- Ends each half turn of a pallet table by meeting a damped stop; a second stop waits half a turn away.
- Datum: the table's underside, at radius 86.
- Fixing in the table: two M5 x 16 screws at (8.5, 4.5) and (-8.5, -4.5), reaching 7.5 mm below the underside; two 5 mm dowels at (-8.5, 4.5) and (8.5, -4.5), standing 6.5 mm out. x is radial.
- Stops: hardened steel sleeves 18 mm across, axes 86 mm out from the table's axis and 15 mm below the underside. Their faces stand 9 mm from the plane through the table's axis. A hardened pin, 8 mm across with a rounded edge, stands 10 mm out of each sleeve: it meets this piece first and passes the blow to the damper, until the piece rests on the sleeve.
- Switches: 12 mm inductive sensors at radius 79, faces 29.5 mm below the underside, range 2 mm. Their axes stand 1 mm beyond the plane of the sleeves' faces, and can be shifted 3 mm either way. Each must switch in the last millimetre before this piece stops.
- A fixed plate lies 30 mm below the table.
- Load: 1.7 kN on average at every stop, two shifts a day. One per product, 200 a year.

The piece is struck on both sides in turn, so it is a plain block with two parallel faces, 18 mm apart to suit the stops' planes. At 28 mm long it spans the 18 mm sleeves and, radially, the 12 mm sensors. It stops with its leading face 1 mm short of a sensor's axis, so its edge does the switching. At 28.5 mm high it passes 1 mm above the sensors, inside their range, and 1.5 mm above the fixed plate.

The blow lands 15 mm below the table: 1.7 kN x 15 mm = 26 N m of tipping, which the two screws hold. The dowels take the sideways force. One hole is round; the other is a slot along the line between them, so an error of pitch doesn't stop assembly, yet the block can't turn.

Hardened pins and sleeves would wear a soft face, so I use C45 flat bar, milled at both ends, with the striking end hardened: the lower 17.5 mm, which takes in the pin's whole landing. The fixing end stays soft and tough round its threads. A sleeve's upper edge lands on it, but only once the damper has spent the blow. Both M5 threads are 10 mm deep. It is blackened.

The part in FreeCAD (millimetres):

```python
"""Stop dog."""

import math

import FreeCAD as App
import Part
from FreeCAD import Vector

DOWEL_D = 5
DOWEL_SLIP_D = DOWEL_D + 0.03
DOWEL_SLOT_L = 6  # the second dowel of a pair stands in a slot, which takes up the error of their pitch
DOG_HOLE_X = 8.5
DOG_HOLE_Y = 4.5
DOG_L, DOG_W, DOG_H, DOG_HOLE_DEEP, DOG_DOWEL_DEEP = 28, 18, 28.5, 10, 7


def corners_of(x, y, about=(0, 0)):
    return [(about[0] + a * x, about[1] + b * y) for a, b in ((1, 1), (-1, 1), (-1, -1), (1, -1))]


def hole(x, y, radius, depth):
    return Part.makeCylinder(radius, depth, Vector(x, y, 0), Vector(0, 0, -1))


def slot(x, y, length, width, angle, depth):
    r = width / 2
    c = length / 2 - r
    outline = Part.Wire([
        Part.LineSegment(Vector(-c, -r, 0), Vector(c, -r, 0)).toShape(),
        Part.Arc(Vector(c, -r, 0), Vector(c + r, 0, 0), Vector(c, r, 0)).toShape(),
        Part.LineSegment(Vector(c, r, 0), Vector(-c, r, 0)).toShape(),
        Part.Arc(Vector(-c, r, 0), Vector(-c - r, 0, 0), Vector(-c, -r, 0)).toShape(),
    ])
    solid = Part.Face(outline).extrude(Vector(0, 0, -depth))
    solid.Placement = App.Placement(Vector(x, y, 0), App.Rotation(Vector(0, 0, 1), angle))
    return solid


DOG_SCREWS, DOG_DOWELS = corners_of(DOG_HOLE_X, DOG_HOLE_Y)[::2], corners_of(DOG_HOLE_X, DOG_HOLE_Y)[1::2]
DOG_SLOT_ANGLE = -math.degrees(math.atan2(DOG_HOLE_Y, DOG_HOLE_X))

dog = Part.makeBox(DOG_L, DOG_W, DOG_H, Vector(-DOG_L / 2, -DOG_W / 2, -DOG_H))
for x, y in DOG_SCREWS:
    dog = dog.cut(hole(x, y, 5 / 2, DOG_HOLE_DEEP))
dog = dog.cut(hole(*DOG_DOWELS[0], DOWEL_SLIP_D / 2, DOG_DOWEL_DEEP))
dog = dog.cut(slot(*DOG_DOWELS[1], DOWEL_SLOT_L, DOWEL_SLIP_D, DOG_SLOT_ANGLE, DOG_DOWEL_DEEP))

result = dog
Part.show(result)
```
